Each corner of a folding mini quadcopter has an arm that carries its rotor; 800,000 are needed a year. Datum: fold axis and floor of the body's slot, mm.
- The slot is 5.1 high, with a 3.3 post on the axis. Its roof covers the arm to 9 from the axis at most. Swings are 113° in front and 120° behind, mirrored left to right.
- A spring tooth, up to 1.4 wide at its nose, presses toward the axis at heights 2.7 to 5.5. It stands half the swing from the open arm's back; its free nose is 2.4 from the axis. It must hold the arm open and folded.
- Motor: 7 x 16 can, axis at 21, top face at 11.8 with a 2.5 nose round the shaft, lifting 0.28 N. Two 0.55 leads leave below and run to the body. The propeller's hub turns from 13.4 up.
- A foot closes the housing from below, with two 2.4 wide hooks beside the can catching at 6.1.
- A guard hooks over a bar 1 thick and 2.2 high at the outer end.
- Another rotor's axis passes 14.1 away, with the same housing round it.
- 8 N at the rotor may push the arm against its open stop, a wall beside the arm that ends 5 from the axis.

Four corners with mirrored swings could mean several arms. I make this one symmetrical about its length, so a single ABS moulding fits everywhere.

The root is a 7.2 mm disc with a 3.5 mm bore. Two notches, 0.75 mm deep, lie 62° from the arm's back. The teeth stand at 56.5° and 60°, so each bears on a notch's inner flank and draws the arm onto its stop. The notch floor is 2.85 mm from the axis, and the tooth rides on the flank above it, so it stays bent by more than 0.45 mm.

The beam is a channel open below, 6.8 mm wide with 1.2 mm walls. It hides the leads, and a clip with a 1.05 mm gap pinches them. At 8 N it sees about 4.4 MPa beside the stop.

The motor pushes up into a 6.95 mm bore until it meets a 1.2 mm top plate, which takes the lift. Four windows leave the can open to air, and two of their sills catch the foot's hooks. The guard bar reaches 6.9 mm from the rotor's axis, just under half the passing distance.

The part in CadQuery (millimetres):

```python
"""Arm. x runs out from the fold axis; z counts from the ground under the feet, 15.7 below the floor of the body's slot (SHELF_Z)."""

from math import cos, radians, sin, tan
import cadquery as cq

WALL, CASE_WALL = 1, 1.2  # of the beam's roof and the clip; of the beam's sides
DRAFT, RIB_DRAFT = 1, 0.6
PLAY = 0.1
MOTOR_GRIP = 0.05
SHELF_Z = 15.7
ARM_LENGTH = 21
SLOT_TOP = 20.8
ARM_W, ARM_STEP_X, ARM_STEP = 6.8, 10.2, 1
ARM_BOTTOM, ARM_TOP = SHELF_Z + PLAY, SLOT_TOP - 2 * PLAY
SILL_Z = ARM_TOP + ARM_STEP
ROOT_R, ROOT_LEAD_IN, ROOT_Z, HUB_R, HUB_BORE = 3.6, 0.5, 18, 2.75, 3.5
CHANNEL_START, WIRE_GAP, CLIP_X, CLIP_GAP = 3.2, 1.5, 13, 1.05  # the channel for the motor's leads, and the clip that pinches them
NOTCH_AT, NOTCH_DEPTH, NOTCH_FLOOR, NOTCH_RAMP = 62, 0.75, 1.8, 60  # two notches in an arm's root, so many degrees from its back
MOTOR_D = 7
MOTOR_TOP = 27.5
BAND_D, CAGE_D, CAGE_TOP, CAGE_HOLE_D = 10.6, 9.6, 28.7, 3.2
WINDOW_W, WINDOW_X = 3.3, 2.95
LOOP_R, LOOP_GAP, LOOP_ANGLE, LOOP_POST, LOOP_Z, LOOP_TOP = 6.95, 0.6, 38, 14, 18, 20.2  # takes a clip-on guard, and passes the other arm's loop in folding
HOOK_W = 2.4
HOOK_Y = 4.5


def lean(height, angle=DRAFT):
    return abs(height) * tan(radians(angle))


def polar(r, angle):
    return r * cos(radians(angle)), r * sin(radians(angle))


def drafted(sketch, z0, z1, angle=DRAFT):
    """The sketch at z0, drawn to z1 and narrowing by the draft."""
    solid = sketch.extrude(abs(z1 - z0), taper=angle)
    if z1 < z0:
        solid = solid.mirror("XY")
    return solid.translate((0, 0, z0))


def boss(at, d, z0, z1, angle=DRAFT):
    """A round boss or core pin, d across at z0."""
    base, direction = cq.Vector(*at, z0), cq.Vector(0, 0, 1 if z1 > z0 else -1)
    if not angle:
        return cq.Solid.makeCylinder(d / 2, abs(z1 - z0), base, direction)
    return cq.Solid.makeCone(d / 2, d / 2 - lean(z1 - z0, angle), abs(z1 - z0), base, direction)


def rib(x0, x1, y0, y1, z0, z1, angle=RIB_DRAFT):
    """A rib or steel blade that has these sides at its tip z1 and thickens toward z0."""
    grow = 2 * lean(z1 - z0, angle)
    root = (
        cq.Workplane("XY", origin=((x0 + x1) / 2, (y0 + y1) / 2, 0))
        .rect(abs(x1 - x0) + grow, abs(y1 - y0) + grow)
    )
    return drafted(root, z0, z1, angle)


def sector(at, r0, r1, start, end):
    middle = (start + end) / 2
    return (
        cq.Workplane("XY", origin=(*at, 0))
        .moveTo(*polar(r0, start))
        .lineTo(*polar(r1, start))
        .threePointArc(polar(r1, middle), polar(r1, end))
        .lineTo(*polar(r0, end))
        .threePointArc(polar(r0, middle), polar(r0, start))
        .close()
    )


def cage_windows():
    """Four windows between the pillars of a pod, open to above."""
    window = rib(WINDOW_X, LOOP_R, -WINDOW_W / 2, WINDOW_W / 2, CAGE_TOP + 1, SILL_Z)
    return [window.rotate((0, 0, 0), (0, 0, 1), angle).translate((ARM_LENGTH, 0, 0)) for angle in range(0, 360, 90)]


def under_loop():
    """The room under the guard loop; two low ribs stay on the band."""
    room = sector((ARM_LENGTH, 0), BAND_D / 2 + LOOP_GAP / 2, LOOP_R + 1, -LOOP_ANGLE - 2, LOOP_ANGLE + 2)
    return drafted(room, ARM_BOTTOM, LOOP_Z, 0)


def hook_grooves():
    """A groove on each side of the band; a foot's hook rises in it and catches the sill of the window."""
    groove = rib(-HOOK_W / 2 - 1.5 * PLAY, HOOK_W / 2 + 1.5 * PLAY, HOOK_Y - PLAY / 2, LOOP_R, SILL_Z, ARM_BOTTOM)
    return [groove.rotate((0, 0, 0), (0, 0, 1), angle).translate((ARM_LENGTH, 0, 0)) for angle in (0, 180)]


pod, top, roof = (ARM_LENGTH, 0), SILL_Z, ARM_TOP - WALL
channel, band_x = ARM_W / 2 - CASE_WALL, ARM_LENGTH - BAND_D / 2

beam = drafted(cq.Workplane("XY").rect(3 * ARM_LENGTH, ARM_W), ARM_BOTTOM, top)
arm = (
    cq.Workplane("XZ")
    .polyline([(0, ROOT_Z), (CHANNEL_START, ROOT_Z), (CHANNEL_START + 0.1, ARM_BOTTOM), (ARM_LENGTH, ARM_BOTTOM), (ARM_LENGTH, top),
               (ARM_STEP_X + ARM_STEP, top), (ARM_STEP_X, ARM_TOP), (0, ARM_TOP)])
    .close()
    .extrude(ARM_W, both=True)
    .intersect(beam)
    .union(boss((0, 0), 2 * ROOT_R, ROOT_Z, ARM_TOP - ROOT_LEAD_IN, 0))
    .union(boss((0, 0), 2 * ROOT_R, ARM_TOP - ROOT_LEAD_IN, ARM_TOP, 45))
)

# the wire channel under the beam, with its clip
arm = (
    arm.cut(rib(CHANNEL_START - 0.5, ARM_LENGTH, -channel, channel, ARM_BOTTOM, ROOT_Z, 0))
    .cut(rib(ROOT_R + WALL, ARM_LENGTH, -channel + 0.05, channel - 0.05, ROOT_Z, roof))
    .cut(rib(ARM_STEP_X + 1.5 * ARM_STEP, ARM_LENGTH, -channel + 0.08, channel - 0.08, roof, roof + ARM_STEP))
)
for side in (1, -1):
    arm = arm.union(rib(CLIP_X - WALL / 2, CLIP_X + WALL / 2, side * CLIP_GAP / 2, side * (channel + WALL / 2), top - WALL / 2, ARM_BOTTOM + 0.6))
arm = arm.union(boss((0, 0), 2 * HUB_R, ARM_BOTTOM, ROOT_Z, 0))

# pod: band, cage and the loop for a guard
arm = (
    arm.union(boss(pod, BAND_D, ARM_BOTTOM, top))
    .union(boss(pod, CAGE_D, top, CAGE_TOP))
    .faces(">Z").edges().fillet(0.6)
)
loop_in, loop_gap_r, post = BAND_D / 2 - 0.5, BAND_D / 2 + LOOP_GAP, LOOP_ANGLE - LOOP_POST
post_middle = (LOOP_ANGLE + post) / 2
loop = (
    cq.Workplane("XY", origin=(*pod, 0))
    .moveTo(*polar(loop_in, -LOOP_ANGLE))
    .lineTo(*polar(LOOP_R, -LOOP_ANGLE))
    .threePointArc((LOOP_R, 0), polar(LOOP_R, LOOP_ANGLE))
    .lineTo(*polar(loop_in, LOOP_ANGLE))
    .threePointArc(polar(loop_in, post_middle), polar(loop_in, post))
    .lineTo(*polar(loop_gap_r, post))
    .threePointArc((loop_gap_r, 0), polar(loop_gap_r, -post))
    .lineTo(*polar(loop_in, -post))
    .threePointArc(polar(loop_in, -post_middle), polar(loop_in, -LOOP_ANGLE))
    .close()
)
arm = (
    arm.union(drafted(loop, ARM_BOTTOM, LOOP_TOP, RIB_DRAFT))
    .cut(under_loop())
    .cut(boss(pod, MOTOR_D - MOTOR_GRIP, ARM_BOTTOM, MOTOR_TOP, 0))
    .cut(boss(pod, MOTOR_D - MOTOR_GRIP + 2 * lean(roof + 1 - ARM_BOTTOM, RIB_DRAFT), ARM_BOTTOM, roof + 1, RIB_DRAFT))
    .cut(boss(pod, MOTOR_D + 0.6, ARM_BOTTOM, ARM_BOTTOM + 0.4, 45))  # lead-in
    .cut(boss(pod, CAGE_HOLE_D, CAGE_TOP, MOTOR_TOP, 0))
)
for window in cage_windows():
    arm = arm.cut(window)
arm = arm.cut(rib(band_x - 1, ARM_LENGTH, -WIRE_GAP / 2, WIRE_GAP / 2, ARM_BOTTOM, roof - 0.5))
for groove in hook_grooves():
    arm = arm.cut(groove)

# root: the notches for the open and the folded position, and the bore
notch_mouth = NOTCH_FLOOR / 2 + lean(NOTCH_DEPTH, 90 - NOTCH_RAMP)
notch = (
    cq.Workplane("XY", origin=(0, 0, ROOT_Z))
    .polyline([(ROOT_R, notch_mouth), (ROOT_R - NOTCH_DEPTH, NOTCH_FLOOR / 2),
               (ROOT_R - NOTCH_DEPTH, -NOTCH_FLOOR / 2), (ROOT_R, -notch_mouth)])
    .close()
    .extrude(ARM_TOP - ROOT_Z)
)
for side in (1, -1):
    arm = arm.cut(notch.rotate((0, 0, 0), (0, 0, 1), 180 + side * NOTCH_AT))
arm = arm.cut(boss((0, 0), HUB_BORE, ARM_BOTTOM, ARM_TOP, 0))

result = arm
```
